Behind the keypad film of a pipettor, a stiff panel carries the circuit board and display and closes the housing.

Datum: middle of the panel, x across, y up.

- Housing recess: 128.6 x 132.6 mm, corner radius 8.3, 2.3 mm deep to four lands with M4 threads at (±56, ±58). The 0.3 mm film on the front must end flush with the rim.
- A gasket 1.9 mm wide lies round the recess's edge.
- Window: 90 x 22 mm, corner radius 5, 2 mm thick, centred at (0, 43.5).
- Embossed keys, which dish 0.25 mm: 13 mm at (±17, 10), (±33.5, -19), (±13.5, -49.5); 16 mm at (±43.5, -49.5).
- Encoder neck: 7 mm at (0, -20).
- Press-in standoffs, 4.2 mm: (±29, -38), (±36, 8), (±47.5, 29.25), (±47.5, 57.75).
- A key press is 4.5 N.
- 200 a year; ethanol wiping.

The recess is 2.3 mm deep and the film takes 0.3, so 2 mm sheet brings the front flush. It also matches the window, which then lies level with the panel under the film. Aluminium 5052-H32 holds the pressed-in standoffs and does not rust if ethanol creeps under the film.

The outline is 128 x 132 mm with 8 mm corners. That leaves 0.3 mm all round for the moulded recess and still covers 1.6 mm of the gasket.

The openings under the keys are as wide as the keys, so the embossed film can dish without meeting metal. The window has 0.2 mm of play all round, and the encoder's neck passes an 8 mm hole with 0.5 mm.

A laser cuts the outline, openings and screw holes at once, with no tool to pay for at 200 a year. The eight standoff holes are drilled and reamed in a jig, since a press fit needs a truer hole. The narrowest web, between a standoff and the window, is 3.8 mm.

The part in build123d (millimetres):

```python
"""Panel."""

from build123d import *

CLEAR = {2: 2.4, 2.5: 2.9, 3: 3.4, 4: 4.5, 5: 5.5}
SIDES = (-1, 1)


def pairs(x, *ys):
    """Places to the left and right of the middle."""
    return [(s * x, y) for y in ys for s in SIDES]


def row(pitch, count, middle=0):
    return [middle + pitch * (k - (count - 1) / 2) for k in range(count)]


HEAD_W = 132
HOUSING_H = 136
HOUSING_R = 10
RIM = 1.7
PANEL_T = 2
PANEL_INSET = RIM + 0.3
PANEL_SCREWS = pairs(56, -58, 58)
VIEW_W, VIEW_H, VIEW_R, VIEW_Y, VIEW_LAP, WINDOW_PLAY = 88, 20, 4, 43.5, 1, 0.2
SMALL_KEY = 13
LARGE_KEY = 16
SMALL_KEYS, LARGE_KEYS = pairs(17, 10) + pairs(33.5, -19) + pairs(13.5, -49.5), pairs(43.5, -49.5)
KEY_PADS = [(SMALL_KEYS, SMALL_KEY), (LARGE_KEYS, LARGE_KEY)]
DIAL_AT = (0, -20)
DIAL_HOLE = 8
STANDOFF_D = 4.2
BOARD_SCREWS, DISPLAY_SCREWS = pairs(29, -38) + pairs(36, 8), pairs(47.5, *row(28.5, 2, VIEW_Y))
UP = (0, 0, 1)
UNDER = (Align.CENTER, Align.CENTER, Align.MAX)


def at(x, y, z, out=UP):
    return Location(Plane((x, y, z), z_dir=out))


def flat(points, z, out=UP):
    """Places (x, y) on a level face."""
    return [at(x, y, z, out) for x, y in points]


def drill(places, d, deep):
    with Locations(*places):
        Cylinder(d / 2, deep, align=UNDER, mode=Mode.SUBTRACT)


def face_outline(inset):
    with BuildSketch() as outline:
        RectangleRounded(HEAD_W - 2 * inset, HOUSING_H - 2 * inset, HOUSING_R - inset)
    return outline.sketch


def sheet_outline(inset, lap, *holes):
    with BuildSketch() as outline:
        add(face_outline(inset))
        with Locations((0, VIEW_Y)):
            RectangleRounded(VIEW_W + 2 * lap, VIEW_H + 2 * lap, VIEW_R + lap, mode=Mode.SUBTRACT)
        for places, d in (*holes, (PANEL_SCREWS, CLEAR[4])):
            with Locations(*places):
                Circle(d / 2, mode=Mode.SUBTRACT)
    return outline.sketch


def panel_outline():
    return sheet_outline(PANEL_INSET, VIEW_LAP + WINDOW_PLAY, *KEY_PADS, ([DIAL_AT], DIAL_HOLE))


with BuildPart() as panel:
    extrude(panel_outline(), PANEL_T)
    drill(flat(BOARD_SCREWS + DISPLAY_SCREWS, PANEL_T), STANDOFF_D, PANEL_T)

result = panel.part
```
